A toothed belt turns the robot's fork, and it must not climb off the large pulley. Please design the guard for the pulley's edges, one above and one below the teeth, preferably the same piece twice.

The aluminium pulley has 160 teeth, 253.5 mm over their tips and 2.2 mm deep. Its toothed land is 17 mm wide. The belt is 15 mm wide and its back stands 1.8 mm above the tips. Six M3 threads run through the land on a 237 mm circle, open at both ends. Above the land the pulley continues as a neck of 224 mm diameter. Below it a steel deck lies 5 mm under the land's face, and nothing that turns may touch it.

The fork turns 90 degrees each way at 90 degrees/s, indoors. The belt only rubs the guard lightly. Annual quantity: 2,000.

Only 5 mm is free below the land, and the screw heads need part of it. A flat ring 1.5 mm thick under low M3 button heads takes about 3.2 mm and clears the deck by 1.8 mm.

The ring is 263 mm outside. It stands 4.75 mm above the tooth tips and so almost 3 mm above the belt's back, enough to turn a wandering belt back. The bore is 225 mm and slips over the pulley's neck with 0.5 mm all round, so the same ring fits above and below.

Six 3.4 mm holes match the threads on the 237 mm circle. The button heads stay inside the tooth roots.

It is laser-cut from galvanised sheet, which needs no coating afterwards. At 2,000 a year a plain ring does not need a stamping tool.

The model, in build123d:

```python
"""Pulley flange."""

import math
from build123d import *

def circle_of(diameter, count, start=0):
    turns = [math.radians(start + 360 * k / count) for k in range(count)]
    return [(diameter / 2 * math.cos(a), diameter / 2 * math.sin(a)) for a in turns]


CENTRE = [(0, 0)]
CLEAR = {3: 3.4, 4: 4.5, 5: 5.5, 6: 6.6, 8: 9, 10: 11}
FLANGE_D, FLANGE_T, FLANGE_SCREWS = (225, 263), 1.5, circle_of(237, 6)
UNIT = {"x": Vector(1, 0, 0), "y": Vector(0, 1, 0), "z": Vector(0, 0, 1)}
CUT = Mode.SUBTRACT


def point(axis, level, u, v):
    return Vector({"x": (level, u, v), "y": (u, level, v), "z": (u, v, level)}[axis])


def rods(axis, reach, points, diameter, mode=Mode.ADD):
    with Locations(*[Plane(point(axis, sum(reach) / 2, *p), z_dir=UNIT[axis]) for p in points]):
        Cylinder(diameter / 2, abs(reach[1] - reach[0]), mode=mode)


def holes(axis, reach, points, diameter):
    rods(axis, reach, points, diameter, CUT)


with BuildPart() as part:
    rods("z", (0, FLANGE_T), CENTRE, FLANGE_D[1])
    holes("z", (0, FLANGE_T), CENTRE, FLANGE_D[0])
    holes("z", (0, FLANGE_T), FLANGE_SCREWS, CLEAR[3])

result = part.part
```
